Under a robot vacuum cleaner, this part gathers air and dust from the floor and leads them up to the bin; 100,000 a year. Its datum is the chassis underside, 9.5 mm above the floor, at the centre of the intake. It is screwed up at x ±50 with 2.6 mm screws, whose heads are 4.9 mm wide and 2.2 high. A recess of 84 × 19 mm goes up into the chassis and ends in an opening of 41.6 × 13.6 mm, its top 19.5 mm above the datum. There a foam frame with a 38 × 10 mm window seals to the bin. The battery hatch begins 19 mm ahead and the wheel wells 92 mm to each side. About 3 l/s pass. The robot drives over rug edges of 8 mm, and a 1 mm rubber strip, 70 mm long, has to be held behind the inlet.

Air has to be slow and wide at the floor but fast on the way up, or grit falls back. The slot is 72 × 10.6 mm and the riser 38 × 10: half the area, so 3 l/s rise at about 8 m/s.

The slot is 5 mm above the floor, which puts it lower than a rug edge. The underside therefore slopes from a 110 × 16 mm sole to a 122 × 37 mm outline, about 20° ahead and behind, and rides up instead of catching.

It is injection-moulded in ABS with 1.6 mm walls round the riser and 2.0 mm in the funnel's sloping ends. Over the ends of the slot and outboard of the screw wells, plastic left solid up to the chassis would be about 4 mm thick, and would sink and cool slowly. Both places are therefore cored from above, to walls of about 2 mm at most. The riser ends level with the top of the chassis opening, so the foam frame covers the joint between the two parts as well.

The screw heads sit in 5.6 mm wells, 0.5 mm above the sole. A groove behind the slot takes the rubber strip, which is glued in, as the groove is 0.1 mm wider than the strip.

The part in build123d (millimetres):

```python
"""Nozzle. The origin lies on the floor under the centre of the intake, 9.5 below the chassis underside; +y is ahead and +z up."""

import math
from build123d import *

THIN = 1.6
DRAFT = 0.6
CLEAR_D = 3.0
BOSS_D = 5.6
FLOOR_Z = 9.5
INTAKE = (72.0, 10.6)
INTAKE_Z = 5.0
CHIMNEY_Z = 29.0
PORT, THROAT_Z = (38.0, 10.0), 11.0  # the riser: 3.1 l/s pass it at 8.4 m/s
NOZZLE_SCREW_X, NOZZLE, NOZZLE_SOLE = 50.0, (122.0, 37.0), (110.0, 16.0)  # it slopes from its outline to its sole


def tan(degrees):
    return math.tan(math.radians(degrees))


def both(*points):
    """Points of the right half, and their twins on the left."""
    return [(side * x, y) for x, y in points for side in (1, -1)]


def panel(x0, y0, x1, y1, radius=0.0, grow=0.0):
    """A rectangle between two corners, grown all round."""
    with BuildSketch() as sketch:
        with Locations(((x0 + x1) / 2, (y0 + y1) / 2)):
            size = abs(x1 - x0) + 2 * grow, abs(y1 - y0) + 2 * grow
            RectangleRounded(*size, radius + grow) if radius else Rectangle(*size)
    return sketch.sketch


def centred(size, radius=0.0, grow=0.0, at=(0, 0)):
    return panel(at[0] - size[0] / 2, at[1] - size[1] / 2, at[0] + size[0] / 2, at[1] + size[1] / 2, radius, grow)


def pad(sketch, z0, z1, draft=DRAFT, mode=Mode.ADD):
    """Extrudes faces from z0 to z1; they narrow toward z1 by the draft."""
    faces = [face for item in (sketch if isinstance(sketch, list) else [sketch]) for face in item.faces()]
    prisms = [Solid.extrude(Pos(0, 0, z0) * face, (0, 0, z1 - z0)) for face in faces]
    if draft:
        neutral = Plane((0, 0, z0), z_dir=(0, 0, z1 - z0))
        prisms = [prism.draft([side for side in prism.faces() if abs(side.normal_at().Z) < 0.5], neutral, draft) for prism in prisms]
    return add(prisms, mode=mode)


def pocket(sketch, z0, z1, draft=DRAFT):
    return pad(sketch, z0, z1, draft, Mode.SUBTRACT)


def posts(points, d, z0, z1, draft=DRAFT, mode=Mode.ADD):
    """Round posts of diameter d at z1, widening toward z0 by the draft."""
    tip, root, height = d / 2, d / 2 + abs(z1 - z0) * tan(draft), abs(z1 - z0)
    with Locations(*((x, y, (z0 + z1) / 2) for x, y in points)):
        if not draft:
            return Cylinder(tip, height, mode=mode)
        return Cone(*((root, tip) if z1 > z0 else (tip, root)), height, mode=mode)


def holes(points, d, z0, z1, draft=0.0):
    return posts(points, d, z0, z1, draft, Mode.SUBTRACT)


NOZZLE_T = 1.8


def air_way(wall=0.0):
    """The funnel and riser, from the slot up to the foam frame under the bin."""
    throat = (PORT[0] + 0.4, PORT[1] + 0.4)
    rows = ((INTAKE_Z + wall, INTAKE), (THROAT_Z + wall, throat), (CHIMNEY_Z, PORT))
    return loft([Pos(0, 0, z) * centred(size, 3, wall) for z, size in rows], ruled=True, mode=Mode.PRIVATE)


SCRAPER, SCRAPER_Y = (INTAKE[0] - 2, FLOOR_Z - NOZZLE_T - 0.4, 1.0), -INTAKE[1] / 2 - THIN  # it stands in a groove behind the slot

screws, seat = both((NOZZLE_SCREW_X, 0)), FLOOR_Z - NOZZLE_T
with BuildPart() as hollow:  # cored from above, also over the slot's ends and outboard of the screws, to walls of about 2
    loft([Pos(0, 0, INTAKE_Z + THIN) * centred(NOZZLE_SOLE, 4, -0.6), Pos(0, 0, FLOOR_Z) * centred((NOZZLE[0] - 6, NOZZLE[1] - 7), 6)])
    pad(panel(-SCRAPER[0] / 2 - 0.2 - THIN, SCRAPER_Y - SCRAPER[2] - THIN, SCRAPER[0] / 2 + 0.2 + THIN, SCRAPER_Y + THIN, 1),
        INTAKE_Z, FLOOR_Z + 1, mode=Mode.SUBTRACT)  # leaves walls round the strip's groove
    holes(screws, BOSS_D + 2 * THIN, INTAKE_Z, FLOOR_Z + 1, DRAFT)  # and round the screw wells
with BuildPart() as nozzle:
    loft([Pos(0, 0, INTAKE_Z) * centred(NOZZLE_SOLE, 4), Pos(0, 0, FLOOR_Z - 0.6) * centred(NOZZLE, 8)])  # ramps all round, 20 degrees ahead and behind
    pad(centred(NOZZLE, 8), FLOOR_Z - 0.6, FLOOR_Z, 0)
    add(hollow.part, mode=Mode.SUBTRACT)
    add(air_way(THIN))
    add(air_way(), mode=Mode.SUBTRACT)
    pocket(panel(-SCRAPER[0] / 2 - 0.2, SCRAPER_Y - SCRAPER[2] - 0.1, SCRAPER[0] / 2 + 0.2, SCRAPER_Y), INTAKE_Z, seat, 0)
    holes(screws, BOSS_D, INTAKE_Z, seat)
    holes(screws, CLEAR_D, seat, FLOOR_Z)

result = nozzle.part
```
